A three-phase transformer core has three upright legs. A yoke across each end must close their magnetic paths with low loss.

- The legs stand 540 mm apart. Each is stacked in five steps: strips 220, 200, 170, 130 and 80 mm wide, out to total stacks of 76, 120, 160, 190 and 216 mm.
- Leg sheets end in 45° mitres, and those of the centre leg in a 90° point. The joints move by -6, 0 and +6 mm along the leg, in turn, after every second sheet.
- The windings give 14.7 V a turn at 60 Hz. The flux density should be about 1.5 T.
- Clamp studs, 20 mm thick, stand 685 mm from the middle of the core. They must not pass through the yoke.
- A copper earth strip, 40 × 0.5 mm, enters 60 mm deep from the outer edge, 90 mm off the middle, between the two outermost steps on one side.
- 200 yokes a year, without press tools.

The yoke carries the same flux as a leg, so it has the same five steps: 383 cm² gross. With 96% of that as steel, the density is 14.7 / (4.44 × 60 × 0.0383 × 0.96) = 1.5 T.

Grain-oriented steel carries flux with little loss only along its rolling direction, so each sheet is a strip cut lengthwise. The 45° ends let the flux turn the corner with little travel across the grain. A 90° V-notch in the middle takes the point of the centre leg. All cuts are straight. Shears make the ends, and a standard 90° notcher makes the V, so no press tool is needed. The deepest notch has sides of 116 × √2 = 164 mm, so the notcher's blades must be at least 165 mm long.

A plain joint would put an air gap across the whole stack. The mitres and the notch therefore shift by 6 mm with those of the legs, and each gap is bridged by neighbouring sheets. For clarity the sheets of each packet are shown sorted by shift.

The longest sheet ends 656 mm from the middle, 19 mm short of the studs, so the steel has no bolt hole. A slit shows where the sheets part round the earth strip. The cut edges are painted against rust.

The part in build123d (millimetres):

```python
"""Yoke, drawn as it lies at the bottom of the core, with its notch up. At the top it is turned over."""

from build123d import *

PACKETS = ((220, 76), (200, 120), (170, 160), (130, 190), (80, 216))  # strip width and stack
LEG_PITCH = 540
STEP_LAPS = (-6, 0, 6)  # shift of the mitres along the legs, from step to step in turn
EARTH_X, EARTH_STRIP_W, EARTH_STRIP_T, EARTH_STRIP_DEEP = 90, 40, 0.5, 60
YOKE_FACE, CORE_STACK = PACKETS[-1]
EARTH_STRIP_Y = (PACKETS[-2][1] + EARTH_STRIP_T) / 2
ON_BASE = (Align.CENTER, Align.CENTER, Align.MIN)


def outline(points):
    """A face through the points, looking up."""
    turn = sum(a[0] * b[1] - a[1] * b[0] for a, b in zip(points, [*points[1:], points[0]]))
    return Face(Wire.make_polygon(points if turn > 0 else points[::-1]))


def stepped(sheet):
    """A stack along y; sheet gives an outline in x and z from half the strip's width and the shift of its mitres."""
    with BuildPart() as part:
        below = 0
        for width, stack in PACKETS:
            book = (stack / 2 - below) / len(STEP_LAPS)
            for k, shift in enumerate(STEP_LAPS):
                extrude(Plane.XZ.offset(below + k * book) * outline(sheet(width / 2, shift)), book)
            below = stack / 2
        mirror(about=Plane.XZ)
    return part.part


def yoke_sheet(w, shift):
    """Where the sheets of the legs are longer, it is shorter and notched deeper, so that they overlap in turn."""
    end, mouth = LEG_PITCH - shift, w + shift
    return [(-end - w, -w), (end + w, -w), (end - w, w), (mouth, w), (0, -shift), (-mouth, w), (w - end, w)]


stack = stepped(yoke_sheet)
with BuildPart() as part:
    add(stack)
    # The sheets of the top yoke part round the earth strip; its room is drawn as a slit
    with Locations((-EARTH_X, -EARTH_STRIP_Y, -YOKE_FACE / 2)):
        Box(EARTH_STRIP_W, EARTH_STRIP_T, EARTH_STRIP_DEEP, align=ON_BASE, mode=Mode.SUBTRACT)

result = part.part
```
